This part screws a small cosmetic pump onto a glass bottle, guides its push button and holds its overcap; a moulding shop with lathes but no unscrewing cores makes 2,000,000 a year. With heights from the bottle's rim, it meets a DIN 168 GL 18 neck (thread crest 17.7 mm, pitch 3 mm, two turns from −7.4 to −1.4 mm; bead up to 20.3 mm across from −13 to −10.8 mm), a pump housing whose flange top it presses down to 1.85 mm and whose 12 mm mouth carries a 12.7 mm barb with its underside at 4.5 mm, and a 15 mm button skirt whose lower edge slides between 4.8 and 10.8 mm. The overcap's 19.1 mm rim lands at 4.3 mm, its three catches reach in to 16.95 mm across at 6.3 to 6.8 mm, and its bore is 16.9 mm at 11.3 mm.

The thread decides the process. It is up to 1.05 mm deep, or 13% of its 16.1 mm crest, and PP strips at roughly 5%. So the closure is moulded in PP with a plain bore, and the thread is chased on a lathe. Its 18.2 mm root leaves about 0.65 mm of wall.

The band's 20.5 mm bore passes the largest bead. Above the thread a 1.1 mm deck carries a ring that presses on the flange. The deck's 12.2 mm hole catches the barb by 0.25 mm a side with 0.2 mm of end play, so the closure turns freely until it is tight.

The collar is 8 mm high. Its bore of 15.2 to 15.35 mm guides the skirt. Outside, a 17.2 mm bead overlaps the cap's catches by 0.13 mm and stands only 0.15 mm proud, so it strips from the mould. The 72 grip ribs run along the draw.

CAD program (CadQuery, mm):

```python
"""Closure, from the lower edge of its band, which lies 15.6 mm below the bottle's rim.

BOTTLE_H, THREAD_Z, CLOSURE_Z and FLANGE_Z are heights from the bottle's foot.
"""

from math import radians, tan
import cadquery as cq

DRAFT, FINE_DRAFT = (2 * tan(radians(angle)) for angle in (0.8, 0.55))  # change of diameter for each mm along the draw; fine on guides
ROOT_R = 0.25
BOTTLE_H = 65
THREAD_D, PITCH, TURNS, CREST, THREAD_Z = 17.7, 3, 2, 0.7, 57.6  # DIN 168 GL 18
FLANK = tan(radians(30))
GASKET_T = 1
GASKET_SQUEEZE = 0.15
CLOSURE_Z, BAND_D, BAND_H, GRIP_Z, SHOULDER_Z = 49.4, 22.1, 6, 6.7, 19.9
GRIP_D, GRIP_TOP_D = 19.8, 19.4
RIBS, RIB_H, RIB_ROOT, RIB_CREST = 72, 0.2, 0.7, 0.35
COLLAR_D, COLLAR_H, COLLAR_BORE = 16.8, 8, 15.35
BEAD_D, BEAD_Z, BEAD_R = 17.2, 2.9, 0.5
BAND_BORE = 20.5  # clears the neck's bead
NUT_D, NUT_MINOR, NUT_TAPER = 18.2, 16.1, 0.3  # DIN 168 GL 18 nut thread: root 18.1 to 18.4, crest 16.1 to 16.4
NUT_ROOT, NUT_TURNS, OVERRUN = 1.2, 4, 0.25  # the groove's width at its root, its turns, and those to spare when tight
DECK_T, DECK_HOLE, DECK_RING_D = 1.1, 12.2, 14.2
FLANGE_T = 1
FLANGE_Z = BOTTLE_H + GASKET_T - GASKET_SQUEEZE
NUT_RISE = (NUT_ROOT + (NUT_D - THREAD_D) * FLANK - CREST) / 2 - 0.02  # of the groove over the neck's thread, whose lower flank bears
NUT_END = THREAD_Z + NUT_RISE + (TURNS + OVERRUN) * PITCH - CLOSURE_Z


def turned(*corners):
    """Revolves an outline about Z. A corner is (diameter, z), or (diameter, z, radius) if it is rounded."""
    points = [(d / 2, z) for d, z, *_ in corners]
    outline = cq.Sketch().polygon(points + points[:1])
    for d, z, *radius in corners:
        if radius:
            corner = cq.selectors.NearestToPointSelector((d / 2, z, 0))
            outline = outline.vertices(corner).fillet(*radius).reset()
    return cq.Workplane("XZ").placeSketch(outline).revolve(360, (0, 0), (0, 1))


def thread(root_d, crest_d, crest, z, turns):
    """The half turns of a right-hand thread from height z. Its root lies within the neck, or within the bore if it is a nut's groove."""
    root = crest + (crest_d - root_d) * FLANK
    path = cq.Wire.makeHelix(PITCH, PITCH / 2, crest_d / 2)
    ridge = (
        cq.Workplane("XZ")
        .polyline([(root_d / 2, -root / 2), (crest_d / 2, -crest / 2), (crest_d / 2, crest / 2), (root_d / 2, root / 2)])
        .close()
        .sweep(path, isFrenet=True)
        .val()
    )
    return cq.Workplane().newObject([
        ridge.moved(cq.Location(cq.Vector(0, 0, z + k * PITCH / 2), cq.Vector(0, 0, 1), 90 + 180 * k))
        for k in range(2 * turns)
    ])


def moulded_closure():
    """The closure without its thread."""
    top = SHOULDER_Z + COLLAR_H
    deck = SHOULDER_Z - DECK_T
    flange = FLANGE_Z + FLANGE_T - CLOSURE_Z
    # Band, grip and collar
    closure = turned(
        (0, 0), (BAND_D, 0), (BAND_D - DRAFT * BAND_H, BAND_H, 0.4), (GRIP_D + 3 * RIB_H, GRIP_Z),
        (GRIP_D, GRIP_Z), (GRIP_TOP_D, SHOULDER_Z, 0.15), (BEAD_D + 0.1, SHOULDER_Z),
        (COLLAR_D + FINE_DRAFT * COLLAR_H, SHOULDER_Z + 0.4), (COLLAR_D, top, 0.25), (0, top))
    # Bead for the overcap
    bead = (
        cq.Workplane("XZ")
        .moveTo(BEAD_D / 2 - BEAD_R, SHOULDER_Z + BEAD_Z)
        .circle(BEAD_R)
        .revolve(360, (0, 0), (0, 1))
    )
    closure = closure.union(bead)
    # Well that guides the actuator
    closure = closure.cut(turned(
        (0, SHOULDER_Z), (COLLAR_BORE - FINE_DRAFT * COLLAR_H, SHOULDER_Z, ROOT_R), (COLLAR_BORE, top), (0, top)))
    # Room for the neck, and the ring that presses on the housing's flange
    closure = closure.cut(turned(
        (0, 0), (BAND_BORE + DRAFT * BAND_H, 0), (BAND_BORE, BAND_H - 0.6, ROOT_R), (NUT_MINOR + NUT_TAPER, GRIP_Z), (NUT_MINOR, deck, ROOT_R),
        (DECK_RING_D + 0.2, deck, ROOT_R), (DECK_RING_D, flange), (DECK_HOLE + 0.6, flange), (DECK_HOLE, flange + 1),
        (DECK_HOLE, SHOULDER_Z), (0, SHOULDER_Z)))
    # Grip ribs, which run out under the shoulder
    sections = []
    for d, z, high, slim in ((GRIP_D, GRIP_Z, RIB_H, 0), (GRIP_TOP_D, SHOULDER_Z - 0.5, RIB_H, 0.04), (GRIP_TOP_D, SHOULDER_Z - 0.2, 0.04, 0.08)):
        root, crest = RIB_ROOT / 2 - slim, RIB_CREST / 2 - slim
        sunk, proud = d / 2 - 0.04, d / 2 + high
        corners = [(sunk, -root, z), (proud, -crest, z), (proud, crest, z), (sunk, root, z)]
        sections.append(cq.Wire.makePolygon([cq.Vector(*p) for p in corners], close=True))
    rib = cq.Solid.makeLoft(sections, True)
    ribs = [rib.rotate(cq.Vector(0, 0, 0), cq.Vector(0, 0, 1), 360 * k / RIBS) for k in range(RIBS)]
    return closure.union(cq.Workplane().newObject(ribs))


# Thread, from the room for the bead to a little past the end of the neck's
groove = thread(NUT_MINOR - 0.2, NUT_D, NUT_ROOT, NUT_END - NUT_TURNS * PITCH, NUT_TURNS)
result = moulded_closure().cut(groove.rotate((0, 0, 0), (0, 0, 1), 360 * OVERRUN))
```
